In a prosthetic finger drive, a small motor turns this screw, and a bronze nut on it draws the finger's tendon. The grip must hold when the current stops.

Measured from the back of the drive's frame (the wall behind the screw stands 0.1 mm further back, which gives the screw its end play):
- The motor's pinion has 18 teeth, module 0.5, 20°, from 0.3 to 3.3 mm, at 9.5 mm centres. It turns at 1,000 rpm unloaded and gives 30.2 N mm at the current limit.
- A thrust bearing, 4 mm bore and 9 mm outside, lies from 3 to 7 mm. A 4.1 mm plain bore follows, up to 11.2 mm.
- The nut is 5 mm long and tapped to suit the screw; its rear face travels from 12.6 to 25.1 mm.
- At least 85 N of pull, and the full stroke within 1.4 s.
- Overload pull is 180 N. Opening pushes the screw against the wall with up to 75 N.
- Yearly need: 240.

Holding without current calls for a shallow thread. M4 x 0.7 has a lead angle of 3.6°, which greased bronze cannot drive back, and it fits the 4 mm bearing. At 9.5 mm centres the wheel needs 20 teeth. The nut then moves at 1,000/60 x 0.9 x 0.7 = 10.5 mm/s and covers 12.5 mm in 1.2 s. With an assumed 32.3 % efficiency it pulls 97 N.

Wheel and screw are one piece of 303 stainless, because there is no length for a hub or a joint. Journal, thread and gear blank are turned in one chucking against the tailstock, so they run true, and then the teeth are hobbed.

The wheel is 2.2 mm wide. A 6.5 mm collar on one side bears on the thrust washer. On the other, a 3 mm pip keeps the teeth 0.4 mm off the wall and takes the opening push at a small radius. Thread runs from 11.5 to 30 mm; 180 N on its core gives 23 MPa.

The model, in CadQuery:

```python
"""Lead screw."""

import math
import cadquery as cq

LEAD_IN = 0.4
MODULE = 0.5
GEAR_TEETH = 20
BACKLASH = 0.06
PRESSURE_ANGLE = 20
GEAR_X = (0.4, 2.6)
SCREW_PIP = 3
SCREW_COLLAR = 6.5
SCREW_D = 4
SCREW_THREAD = (11.5, 30)
THRUST_X = (3, 7)


def post(diameter, start, end):
    """A cylinder along Z."""
    return cq.Workplane("XY", origin=(0, 0, start)).circle(diameter / 2).extrude(end - start)


def toothed(plane, teeth):
    """An involute spur wheel's outline, with a tooth on +X."""
    pitch, angle = MODULE * teeth / 2, math.radians(PRESSURE_ANGLE)
    base, tip, foot = pitch * math.cos(angle), pitch + MODULE, pitch - 1.25 * MODULE
    involute = lambda a: math.tan(a) - a
    half = lambda r: (math.pi * MODULE / 2 - BACKLASH) / (2 * pitch) + involute(angle) - involute(math.acos(min(base / r, 1)))
    polar = lambda r, a: (r * math.cos(a), r * math.sin(a))
    on = lambda k, side, r: polar(r, 2 * math.pi * k / teeth + side * half(r))
    wheel = plane.moveTo(*on(0, -1, foot))
    for k in range(teeth):
        wheel = (
            wheel.lineTo(*on(k, -1, base))
            .threePointArc(on(k, -1, pitch), on(k, -1, tip))
            .threePointArc(on(k, 0, tip), on(k, 1, tip))
            .threePointArc(on(k, 1, pitch), on(k, 1, base))
            .lineTo(*on(k, 1, foot))
            .threePointArc(on(k + 0.5, 0, foot), on(k + 1, -1, foot))
        )
    return wheel.close()


screw = (
    toothed(cq.Workplane("XY", origin=(0, 0, GEAR_X[0])), GEAR_TEETH)
    .extrude(GEAR_X[1] - GEAR_X[0])
    .union(post(SCREW_PIP, 0, GEAR_X[0]))
    .union(post(SCREW_COLLAR, GEAR_X[1], THRUST_X[0]))
    .union(post(SCREW_D, THRUST_X[0], SCREW_THREAD[1]))
    .faces(">Z")
    .edges()
    .chamfer(LEAD_IN)
)

result = screw
```
